The bracket links the first two drives of a robot thumb. z is the swing axis, measured from the hand's base; the thumb extends toward -x. One a hand, 100 a year.

- Below: the swing drive's hub face at z = 20.85. Its hexagon pin, 5 mm across flats, ends at z = 24 and has an M3 thread for a countersunk screw. Torque 3.6 N m. Nearby screw heads reach z = 22.6.
- Above: the roll drive, axis along x at z = 37.5, housing from x = -6 to 6. Its foot bears at x = 6, between y = -4.9 and -0.9, with M2 screws at y = -2.9, z = 47.3 and 52.5. Torque 2.4 N m.
- Between: the thumb's fork turns about the roll axis, out to x = 8.35, sweeping 10.9 mm below that axis and 5.8 mm above it.
- Load: 39 N along z, 129 mm out on the thumb. The thumb should tilt little.

The turning fork sits between the two drives, so the bracket has to reach round it as a C: a hub below, a post behind and an arm above. The post starts at x = 9, 0.65 mm clear of the fork, and is 3 mm thick and 13 wide.

The thumb load bends it with 39 × 140 = 5,500 N mm, which is 280 MPa. Over its 18 mm it tilts by about 0.9° in steel; aluminium would give 2.8°. That settles quenched and tempered 42CrMo4, milled from bar and nickel-plated.

The hub's underside is raised to z = 23 except for a 13 mm boss, which lets it pass over the screw heads. The hexagon is broached blind to z = 24.2, so the countersunk screw keeps a whole cone to sit on and pulls the hub down on the drive.

Two keys, 1.4 mm high, stand astride the roll drive's foot and take its torque; the M2 screws only clamp.

The part in FreeCAD (millimetres):

```python
"""Thumb bracket."""

import math
import FreeCAD as App
import Part
from FreeCAD import Vector

HUB_PROUD = 0.05
FOOT_PLAY = 0.02  # on each side
LEAD_IN = 0.3
KEY_W, KEY_H, KEY_R, SOLE_KEY, TOP_KEY = 1.6, 1.4, 0.7, (7.6, 16.6), (10.7, 16.6)  # astride a medium foot that is held from one side only
FOOT_TOP = -0.9

MEDIUM = dict(half=6, foot_h=4, foot_holes=(9.8, 15), screw=2)
LARGE = dict(half=7.1, flange_t=0.7, pin_af=5)
THUMB_SWING_Z = 13
THUMB_ROLL_Z = 37.5
CORNER = 1.6
BRACKET_HUB_R, BRACKET_SOLE, BRACKET_HUB_TOP, BRACKET_POST, BRACKET_ARM = 6.5, 23, 26.4, (9, 12), (44.7, 55.7)
BRACKET_W = 2 * BRACKET_HUB_R
BRACKET_SOCKET_TOP, BRACKET_PILOT_TOP, BRACKET_PILOT_D = 24.2, 24.4, 4.95  # the blind hexagon and its pilot hole, under the screw's seat
SWING_SCREW = 3
SWING_SCREW_HOLE = 3.2
SWING_SCREW_HEAD = 6.72


def hexagon(flats, z):
    corner = flats / math.sqrt(3)
    points = [Vector(corner * math.cos(k * math.pi / 3), corner * math.sin(k * math.pi / 3), z) for k in range(6)]
    return Part.Face(Part.makePolygon(points + points[:1]))


def lead_in(d, z, way, size=LEAD_IN):
    """The chamfer at z of a hole that opens toward way (1 or -1) along z."""
    r = d / 2 + size
    return Part.makeCone(r, 0, r, Vector(0, 0, z), Vector(0, 0, -way))  # down to its point, inside the hole


def foot_key(y0, y1, z0, z1):
    """A key on the arm's seat, with round corners and a chamfered end."""
    seat = MEDIUM["half"]
    end = seat - KEY_H
    key = Part.makeBox(KEY_H, y1 - y0, z1 - z0, Vector(end, y0, THUMB_ROLL_Z + z0))
    key = key.makeFillet(KEY_R, [e for e in key.Edges if abs(e.CenterOfMass.x - (end + seat) / 2) < 1e-4])
    return key.makeChamfer(LEAD_IN, [e for e in key.Edges if abs(e.CenterOfMass.x - end) < 1e-4])


def foot_keys():
    """The two keys that take a module's torque off its screws."""
    sole = FOOT_TOP - MEDIUM["foot_h"]
    return [foot_key(sole - KEY_W, sole - FOOT_PLAY, *SOLE_KEY),
            foot_key(FOOT_TOP + FOOT_PLAY, FOOT_TOP + KEY_W, *TOP_KEY)]


def bracket_front():
    """A C: the hub's side, the post behind the roll fork, and the arm that takes the roll module's foot."""
    inner, outer = BRACKET_POST
    low, high = BRACKET_ARM
    seat = MEDIUM["half"]
    r = CORNER
    k = math.sqrt(0.5)

    def at(x, z):
        return Vector(x, -BRACKET_W / 2, z)

    def line(a, b):
        return Part.LineSegment(at(*a), at(*b)).toShape()

    def arc(a, b, c):
        return Part.Arc(at(*a), at(*b), at(*c)).toShape()

    return Part.Face(Part.Wire([
        line((0, BRACKET_SOLE), (outer, BRACKET_SOLE)),
        line((outer, BRACKET_SOLE), (outer, high - 2 * r)),
        arc((outer, high - 2 * r), (outer - 2 * r + 2 * r * k, high - 2 * r + 2 * r * k), (outer - 2 * r, high)),
        line((outer - 2 * r, high), (seat, high)),
        line((seat, high), (seat, low)),
        line((seat, low), (inner - r, low)),
        arc((inner - r, low), (inner - r + r * k, low - r + r * k), (inner, low - r)),
        line((inner, low - r), (inner, BRACKET_HUB_TOP + r)),
        arc((inner, BRACKET_HUB_TOP + r), (inner - r + r * k, BRACKET_HUB_TOP + r - r * k), (inner - r, BRACKET_HUB_TOP)),
        line((inner - r, BRACKET_HUB_TOP), (0, BRACKET_HUB_TOP)),
        line((0, BRACKET_HUB_TOP), (0, BRACKET_SOLE)),
    ]))


boss_z = THUMB_SWING_Z + LARGE["half"] + LARGE["flange_t"] + HUB_PROUD

# the hub with its boss, which lifts the rest of the hub over the swing module's screws
hub = Part.makeCylinder(BRACKET_HUB_R, BRACKET_HUB_TOP - boss_z, Vector(0, 0, boss_z))
frame = bracket_front().extrude(Vector(0, BRACKET_W, 0))
bracket = hub.fuse(frame).removeSplitter()
bracket = bracket.multiFuse(foot_keys()).removeSplitter()

# the socket of the swing pin
bracket = bracket.cut(lead_in(LARGE["pin_af"], boss_z, -1))
bracket = bracket.cut(hexagon(LARGE["pin_af"], boss_z).extrude(Vector(0, 0, BRACKET_SOCKET_TOP - boss_z)))

# the pilot hole, and the swing screw's hole and seat
bracket = bracket.cut(Part.makeCylinder(BRACKET_PILOT_D / 2, BRACKET_PILOT_TOP - BRACKET_SOLE, Vector(0, 0, BRACKET_SOLE)))
bracket = bracket.cut(Part.makeCylinder(SWING_SCREW_HOLE / 2, BRACKET_HUB_TOP - BRACKET_PILOT_TOP, Vector(0, 0, BRACKET_PILOT_TOP)))
bracket = bracket.cut(lead_in(SWING_SCREW, BRACKET_HUB_TOP, 1, (SWING_SCREW_HEAD - SWING_SCREW) / 2))

# the holes of the foot's screws
foot_y = FOOT_TOP - MEDIUM["foot_h"] / 2
for z in MEDIUM["foot_holes"]:
    bracket = bracket.cut(Part.makeCylinder(MEDIUM["screw"] / 2, 2 * BRACKET_POST[1], Vector(0, foot_y, THUMB_ROLL_Z + z), Vector(1, 0, 0)))

result = bracket
Part.show(result)
```
